A clamp's 5 mm hardened cross pin travels 17.5 mm and must be guided at its end by the fork wall, where it pushes sideways with about 300 N. The wall is 6.5 mm thick, and its slot is 10 mm wide, less 0.025 mm of hard anodising, with 2.5 mm corner radii and ends 5.5 mm beyond the pin's axis at each end of travel. A roller runs just inside the wall and a flat steel plate covers the outside, in greased but dirty surroundings; 6,000 guides are needed each year.

A bare round pin would touch the slot along a line and wear into the coating. A block spreads the load over flats: about 5 mm of each flat remains between the rounded corners, over 6 mm of depth, so 300 / 30 = 10 MPa.

Phosphor bronze runs well on the hard coat and on the steel pin. The block is milled to 9.94 mm across the flats, which leaves 0.035 mm of play in the coated slot. Along the stroke it is 8 mm long, so 1.5 mm stays free at each end of travel. The corners have a 1.5 mm radius and clear those of the slot.

At 6.3 mm thick it sits 0.1 mm inside each face of the wall and needs no fastening, since roller and plate keep it in. The plain 5 mm hole lets it turn on the pin and line itself up with the slot. The edges of one face are chamfered by 0.3 mm.

The part in OpenSCAD (millimetres):

```openscad
// Slider.

$fn = 96;

DRIVE_D = 5;
BODY_T = 32;
FORK_GAP = 19;
WALL = (BODY_T - FORK_GAP) / 2;
GUIDE_W = 10;
EDGE_BREAK = 0.3;
SLIDER_W = 8;
SLIDER_FLATS = GUIDE_W - 0.06;
SLIDER_R = 1.5;
SLIDER_L = WALL - 0.2;
eps = 0.01;

// One rounded corner, chamfered at the bottom.
module slider_corner() {
    cylinder(r1 = SLIDER_R - EDGE_BREAK, r2 = SLIDER_R, h = EDGE_BREAK);
    translate([0, 0, EDGE_BREAK])
        cylinder(r = SLIDER_R, h = SLIDER_L - EDGE_BREAK);
}

// x across the slot, y along the stroke.
module slider_body() {
    hull()
        for (x = [-1, 1], y = [-1, 1])
            translate([x * (SLIDER_FLATS / 2 - SLIDER_R), y * (SLIDER_W / 2 - SLIDER_R), 0])
                slider_corner();
}

module drive_hole() {
    translate([0, 0, -eps])
        cylinder(d = DRIVE_D, h = SLIDER_L + 2 * eps);
    translate([0, 0, -eps])
        cylinder(r1 = DRIVE_D / 2 + EDGE_BREAK + eps, r2 = DRIVE_D / 2 - eps,
                 h = EDGE_BREAK + 2 * eps);
}

difference() {
    slider_body();
    drive_hole();
}
```
